Two equal plates, 46 mm apart, form the powered shank of a leg orthosis. Positions are from the knee axis.

- Knee shaft, 25 mm, pressed in. A 10 mm drive pin sits 61 mm forward and 43 mm up and pushes each plate with up to 1.1 kN.
- The knee bends 80°. A fixed 10 mm dowel on the thigh, 31 mm above the axis, must stop it 2° past each end, with up to 1.9 kN a plate. It reaches 7 mm into the plate, and its tip has a 1 mm chamfer.
- The thigh ends in round heads of 43 mm radius; no gap may open for fingers. Between the plates, a plastic spool round the shaft covers the inner faces of the shank's heads out to 43 mm.
- A 20 mm square cuff rod crosses 112 mm down; its holder takes an M8 screw 86 mm down.
- A second such rod slides from 146 to 246 mm down. Its holder grips the front edge, straight and 27 mm forward.
- M6 spacer screw 271 mm down; M4 screw into the front edge 60 mm down; M5 earth screw.
- 96 a year.

Nearly everything here is an outline or a hole, so the plate is laser-cut from 8 mm aluminium 6061 and then drilled in a jig. Neither holds a press fit, so the 25 mm bore of the shaft and the 10 mm bore of the drive pin are cut small and reamed to H7 in the same jig. The drive pin presses with 1,100 / (10 × 8) = 14 MPa and the dowel, which bears on 6 mm behind its chamfer, with 1,900 / (10 × 6) = 32 MPa, both low for this alloy.

The head is a disc of 43 mm radius, flush with the thigh's. A curved slot in it, 11 mm wide, lets the dowel travel and stops it at both ends, so the plate needs no separate stop block. The thigh's head covers the slot outside; inside it is open to fingers until the spool is fitted, so the joint must not run without it. A short lever grows from the head to the drive pin.

Below, the plate is a straight bar 54 mm wide. A square hole of 20.6 mm passes the upper rod. A slot, 20.3 × 120 mm, guides the lower one over its 100 mm, and its ends are the stops. The bars left beside it are about 17 mm wide; the holder clamps the front one.

The model, in CadQuery:

```python
"""Shank plate, drawn from the knee axis: x runs backward, y upward."""

import math
import cadquery as cq

PITCH = {3: 0.5, 4: 0.7, 5: 0.8, 6: 1, 8: 1.25, 10: 1.5, 12: 1.75, 16: 1.5}
CLEAR = {3: 3.4, 4: 4.5, 5: 5.5, 6: 6.6, 8: 9, 10: 11, 12: 13.5}


def polar(r, angle):
    return r * math.cos(math.radians(angle)), r * math.sin(math.radians(angle))


def outlined(corners, thick):
    """A plate through corners (u, v) or (u, v, corner radius)."""
    body = cq.Workplane("XY").polyline([c[:2] for c in corners]).close().extrude(thick)
    for corner in corners:
        if len(corner) > 2:
            at = (corner[0], corner[1], thick / 2)
            body = body.edges("|Z").edges(cq.selectors.NearestToPointSelector(at)).fillet(corner[2])
    return body


def blind_thread(m, at, depth):
    """A tapped hole along x; the tap drill goes three pitches deeper and ends in its point."""
    core, deep = m - PITCH[m], depth + 3 * PITCH[m]
    return (
        cq.Workplane("XY", origin=at)
        .polyline([(0, 0), (0, m / 2), (depth, m / 2), (depth, core / 2), (deep, core / 2), (deep + 0.3 * core, 0)])
        .close()
        .revolve(360, (0, 0), (1, 0))
    )


KNEE_RANGE = (0, 80)
SHANK_TRAVEL = (-35, 65)
PLATE = 8
KNEE_PIN = polar(75, 145)
STOP_R = 31
STOP_D = 10
KNEE_STOP = 90
HEAD_R = 43
SHANK_EARTH = (18, -92)
CUFF_ROD = 20
SHANK_HALF = 27
RUNG_Z = -112
SLIDER_Z = -181
FOOT_RUNG_Z = -271
BOW_Z = -60
RUNG_SCREW = 26


def stop_slot(start, end):
    """The dowel's way from start to end. It meets the slot's ends 2 degrees further on, with 1.9 kN at the knee's peak."""
    wide = STOP_D + 1
    inner, outer = STOP_R - wide / 2, STOP_R + wide / 2
    start, end = start - 1, end + 1
    middle = (start + end) / 2
    return (
        cq.Workplane("XY")
        .moveTo(*polar(outer, start))
        .threePointArc(polar(outer, middle), polar(outer, end))
        .tangentArcPoint(polar(inner, end), relative=False)
        .threePointArc(polar(inner, middle), polar(inner, start))
        .tangentArcPoint(polar(outer, start), relative=False)
        .close()
        .extrude(PLATE)
    )


def make_shank_plate():
    end, half = FOOT_RUNG_Z - 11, CUFF_ROD / 2
    # its head is flush with the thigh plate's all round the back of the knee
    plate = outlined(
        [
            (-SHANK_HALF, end, 10),
            (SHANK_HALF, end, 10),
            (SHANK_HALF, -44, 25),
            polar(HEAD_R, -25),
            polar(HEAD_R, 122),
            (KNEE_PIN[0] - 4, KNEE_PIN[1] + 17, 11),
            (KNEE_PIN[0] - 18, KNEE_PIN[1] - 1, 11),
            (-SHANK_HALF, -44, 25),
        ],
        PLATE,
    )
    plate = plate.union(cq.Workplane("XY").circle(HEAD_R).extrude(PLATE))
    plate = plate.cut(stop_slot(*[KNEE_STOP - a for a in KNEE_RANGE[::-1]]))

    low, high = SLIDER_Z - SHANK_TRAVEL[1] - half, SLIDER_Z - SHANK_TRAVEL[0] + half
    plate = (
        plate
        .pushPoints([SHANK_EARTH]).circle(5 / 2).cutBlind(PLATE)
        .pushPoints([(0.3 / 2, (low + high) / 2)]).rect(CUFF_ROD + 0.3, high - low).cutBlind(PLATE)
        .pushPoints([(0, RUNG_Z)]).rect(CUFF_ROD + 0.6, CUFF_ROD + 0.6).cutBlind(PLATE)
        .pushPoints([(0, 0)]).circle(25 / 2).cutBlind(PLATE)
        .pushPoints([KNEE_PIN]).circle(10 / 2).cutBlind(PLATE)
        .pushPoints([(0, RUNG_Z + RUNG_SCREW)]).circle(CLEAR[8] / 2).cutBlind(PLATE)
        .pushPoints([(0, FOOT_RUNG_Z)]).circle(CLEAR[6] / 2).cutBlind(PLATE)
    )
    return plate.cut(blind_thread(4, (-SHANK_HALF, BOW_Z, PLATE / 2), 10))


result = make_shank_plate()
```
